The upright ram of a sheet handler ends in a joint, from which its gripping tool hangs.

Measured from the ram's axis, at its lower end:

- The ram is a tube, 200 mm in x and 300 mm in y, with an 8 mm wall.
- The tool offers four raised seats, 50 x 90 mm, at x ±140 and y ±250. Each has two M12 threads, 25 mm to either side of its middle in y. The screws are 35 mm long and go in from above.
- Two balance cylinders pull up beside the ram, at x -12 and y ±235. Their rods end in M16 threads 20 mm long.
- A 12 mm cable comes down inside the ram to the tool and must be reached by hand.
- Tool and heaviest sheet weigh 13 kN together.
- 10 a year.

The tool's seats lie well outside the ram, which suits assembly, since every screw can be reached beside the tube. It makes the joint a plate that bends.

Half the load, 6.5 kN, hangs 100 mm beyond the tube's wall: 650 Nm. On a width of 330 mm a 20 mm plate sees 30 MPa, even without help from the balance cylinders. At 10 mm it would be four times that, and it would flex eight times as much. So it is 330 x 600 x 20 mm, in S235.

The thickness also suits the threads. The rods screw into two M16 holes over their full 20 mm, and the M12 x 35 screws keep 15 mm for the tool's seats. Their eight holes are plain clearance holes.

A 100 mm hole in the middle passes the cable and a hand. The plate is laser-cut, drilled, tapped and welded to the ram, with its large edges broken 0.4 mm.

CAD program (CadQuery, mm):

```python
"""Tool flange. X and Y count from the ram's axis, Z from the floor: the ram's lower end is at z = 1590, and the plate lies under it."""

import cadquery as cq


def grid(us, vs):
    return [(u, v) for u in us for v in vs]


CAP_SCREW = {6: (10, 5, 6.6, 1), 8: (13, 6, 9, 1.25), 10: (16, 8, 11, 1.5), 12: (18, 10, 13.5, 1.75), 14: (21, 12, 16, 2), 16: (24, 14, 17.5, 2)}  # ISO 4762: head, key, clearance, pitch
PLATE = 20  # base plates, flanges and carriage plates
EDGE_BREAK = 0.4  # ground on large plates, round openings that take a hand, and on the free ends of sections; small pieces are tumbled
BED = 5
G25_TOP = BED + 36
G30_TOP = BED + 42
G35_TOP = BED + 48
BEAM = (300, 400, 10)
APRON_Y = BEAM[0] / 2 + G30_TOP
RAM, RAM_FACE = (300, 200, 6), APRON_Y + PLATE + G25_TOP
RAM_Y = RAM_FACE + RAM[1] / 2
CYLINDER_REACH = RAM_Y - APRON_Y - PLATE
BRIDGE_HALF = 150
HAND_HOLE = 100
LIFT_CYLINDER_Y = 235
HEAVY_RAM = (200, 300, 8)
HEAVY_RAM_Z = (1590, 4010)
HEAVY_FACE = BRIDGE_HALF + PLATE + G35_TOP
TOOL_X = HEAVY_FACE + HEAVY_RAM[0] / 2
LIFT_CYLINDER_X = BRIDGE_HALF + PLATE + CYLINDER_REACH
TOOL_PAD_X = 140
TOOL_SCREWS = grid((-TOOL_PAD_X, TOOL_PAD_X), (-275, -225, 225, 275))  # M12


# Plate with its hand hole, edges broken on both faces
flange = (
    cq.Workplane("XY", origin=(0, 0, HEAVY_RAM_Z[0] - PLATE))
    .box(330, 600, PLATE, centered=(True, True, False))
    .edges("|Z")
    .fillet(10)
    .faces(">Z")
    .workplane(origin=(0, 0, 0))
    .hole(HAND_HOLE)
    .faces("|Z")
    .edges()
    .chamfer(EDGE_BREAK)
)

# Lift cylinder holes and clearance holes for the tool screws
flange = (
    flange.faces(">Z")
    .workplane(origin=(0, 0, 0))
    .pushPoints(grid((LIFT_CYLINDER_X - TOOL_X,), (-LIFT_CYLINDER_Y, LIFT_CYLINDER_Y)))
    .hole(16)
    .pushPoints(TOOL_SCREWS)
    .hole(CAP_SCREW[12][2])
)

result = flange
```
